To set a robot joint's zero, a technician puts a Ø3 pin in the fixed housing and turns the joint slowly until this piece touches it; then the pin comes out. It sits on the joint's rotating flange, which has two M4 threads 4 mm inside its rim, 7 mm either side of the piece's middle line. The pin's centre is 3.5 mm outside the rim and 14 mm to the side of that line. The same piece serves two joints: flange Ø66 with its top 8.5 mm above the housing, beside a fixed cap of Ø70 that stands up 1.5 mm; and Ø59, 9.5 mm, with a cap of Ø59 by 3 mm. It makes 100 a year.

The dog only meets the pin at a creep, so position matters more than strength. I mill it from 7075, whose harder edge resists dents from the pin.

It is 25 mm wide: half of that plus the pin's radius is exactly the 14 mm at which the pin stands. A 4.5 mm tongue lies on the flange, and outside the rim a leg hangs down 7 mm to meet the pin. The leg ends 1.5 mm above the housing at the larger joint and 2.5 at the smaller.

The leg starts 2.5 mm outside the rim. The larger joint's cap stands 2 mm outside its flange, so a leg close to the rim would come right over the cap's edge. The straight leg doesn't follow the rim, so one piece fits both flanges. Two countersunk M4 screws keep the top flat.

The model, in OpenSCAD:

```openscad
// Stop dog. Screwed on a stem's flange, whose rim is x = 0. Its side is laid against a setting pin to zero the joint; with the pin out, nothing stands in its way.

$fn = 96;
eps = 0.01;

CLEAR = 4.5;
CONE_SINK = 9;  // wide enough for the largest head to lie below the face
DOG_W = 25;
DOG_IN = 10;
DOG_OUT = 11.5;
DOG_T = 4.5;
DOG_LEG = 7;
DOG_GAP = 2.5;
DOG_SCREW = 4;
DOG_HOLES = [[-4, -7], [-4, 7]];  // from the flange's rim
IN_R = 1;
OUT_R = 3;

module outline() {
    hull()
        for (side = [-1, 1]) {
            translate([-DOG_IN + IN_R, side * (DOG_W / 2 - IN_R)]) circle(IN_R);
            translate([DOG_OUT - OUT_R, side * (DOG_W / 2 - OUT_R)]) circle(OUT_R);
        }
}

// A clearance hole up from z = 0, with a 90 degree cone that narrows down from the top face.
module countersink() {
    depth = (CONE_SINK - DOG_SCREW) / 2;
    translate([0, 0, -eps])
        cylinder(h = DOG_T + 2 * eps, d = CLEAR);
    translate([0, 0, DOG_T - depth])
        cylinder(h = depth + eps, r1 = CONE_SINK / 2 - depth, r2 = CONE_SINK / 2 + eps);
}

difference() {
    translate([0, 0, -DOG_LEG])
        linear_extrude(DOG_LEG + DOG_T) outline();
    translate([-DOG_IN - eps, -DOG_W / 2 - eps, -DOG_LEG - eps])
        cube([DOG_IN + DOG_GAP + eps, DOG_W + 2 * eps, DOG_LEG + eps]);
    for (p = DOG_HOLES)
        translate(p) countersink();
}
```
